A robot's head nods about a level axis 80 mm above the top of its neck, and this piece carries the servo that drives it. From the neck's axis and top as datum, it stands on four M4 screws on a 40 mm circle, at 45 degrees, round a 23.2 mm spigot; the servo's face lies 24.5 mm to the right, with a 26 mm horn on the nodding axis and M3 threads 16 and 39 mm behind it, 12.5 mm above and below, while the head's cradle passes 30.5 mm to the right, and its cross web, 23.5 mm ahead of the nodding axis, swings 21 degrees each way and must not touch this piece. A second arm, the bearing arm, stops the web; its 2.5 mm foot lies on this one's, under the same four screws, and reaches 21 mm to the right. The neck's wall stands round both feet at a radius of 37.5 mm. This piece bears 2.4 N m from the servo and 50 N sideways at axis height when a guest pushes the head; indoors, 200 a year.

Only 6 mm lie between the servo's face and the cradle, and the servo's screw heads need part of that. A sheet fits: 2.5 mm 5052-H32, laser-cut with one bend, which leaves 3.5 mm for the heads.

The foot runs across under the neck's four screws, and its 23.6 mm hole drops over the spigot. At the bend the arm is 44 mm wide. There 50 N x 80 mm gives 4,000 / 45.8 mm³ = 87 MPa, about half of the sheet's yield strength.

Higher up the arm reaches 48 mm back to take in the rear servo screws. A 28 mm hole lets the horn through with 1 mm of room all round. Above and below the axis the front edge slopes back 16 degrees, then 21 degrees over a last 8 mm. There it stands 2 mm behind the web's furthest position, and elsewhere further, so the arm never acts as the stop.

The model, in CadQuery:

```python
"""Servo arm."""

import math
import cadquery as cq

TILT_Z = 1385
TILT_STOP = 21
YOKE_T = 2.5
YOKE_W = 54
YOKE_Z = 1305
CRADLE_Y = -26
STOP_FLAT, STOP_RELIEF = (24, 32), 2  # where the cradle's web lies on the bearing arm at each end of the tilt; the servo arm stands back
HORN_D = 26
SERVO_HOLES = [(x, y) for x in (12.5, -12.5) for y in (16, 39)]
SPINDLE_BORE = 22
YOKE_CIRCLE = 40


def outline(points):
    """A flat face through points; the third number of each is the radius of its corner."""
    corners = [(x, y) for x, y, r in points]
    face = cq.Sketch().polygon(corners + corners[:1])
    for x, y, r in points:
        if r:
            face = face.vertices(cq.selectors.NearestToPointSelector((x, y, 0))).fillet(r).reset()
    return face


ARM_AXIS = TILT_Z - YOKE_Z


def stop_flat(end):
    """The edge of an arm that faces the cradle's web at the end of the tilt, above (1) or below (-1) the axis, from the bottom up."""
    x, a = CRADLE_Y + YOKE_T + STOP_RELIEF, math.radians(TILT_STOP)
    return [
        (x * math.cos(a) + along * math.sin(a), ARM_AXIS + end * (along * math.cos(a) - x * math.sin(a)), 2)
        for along in STOP_FLAT[::end]
    ]


rear, heel, top = 48, -22, ARM_AXIS + 19
inner, outer = YOKE_W / 2 - YOKE_T, YOKE_W / 2

# y, z and radius of each corner
cheek = [
    (-20, 0, 0),
    (-20, 15, 5),
    (-3, 29, 5),
    (-3, 36, 5),
    *stop_flat(-1),
    (-20, ARM_AXIS, 20),
    *stop_flat(1),
    (16, top, 5),
    (rear, top, 5),
    (rear, ARM_AXIS + heel, 5),
    (24, 16, 5),
    (24, 0, 0),
]
cheek_body = (
    cq.Workplane("YZ")
    .workplane(offset=-YOKE_W)
    .placeSketch(outline(cheek))
    .extrude(2 * YOKE_W)
)

# The bent sheet, with an inside radius of one thickness
height = top + STOP_FLAT[1]
sheet = (
    cq.Workplane("XZ")
    .workplane(offset=-rear)
    .polyline([(-21, 0), (outer, 0), (outer, height), (inner, height), (inner, YOKE_T), (-21, YOKE_T)])
    .close()
    .extrude(2 * rear)
    .edges(cq.selectors.NearestToPointSelector((inner, 0, YOKE_T)))
    .fillet(YOKE_T)
    .edges(cq.selectors.NearestToPointSelector((outer, 0, 0)))
    .fillet(2 * YOKE_T)
)

foot_holes = (
    cq.Workplane("XY")
    .circle((SPINDLE_BORE + 1.6) / 2)
    .polarArray(YOKE_CIRCLE / 2, 45, 360, 4)
    .circle(4.5 / 2)
    .extrude(YOKE_T)
)
horn_hole = cq.Workplane("YZ").center(0, ARM_AXIS).circle((HORN_D + 2) / 2).extrude(YOKE_W)
servo_holes = (
    cq.Workplane("YZ")
    .pushPoints([(y, ARM_AXIS + x) for x, y in SERVO_HOLES])
    .circle(3.4 / 2)
    .extrude(YOKE_W)
)

result = sheet.intersect(cheek_body).cut(foot_holes).cut(horn_hole).cut(servo_holes)
```
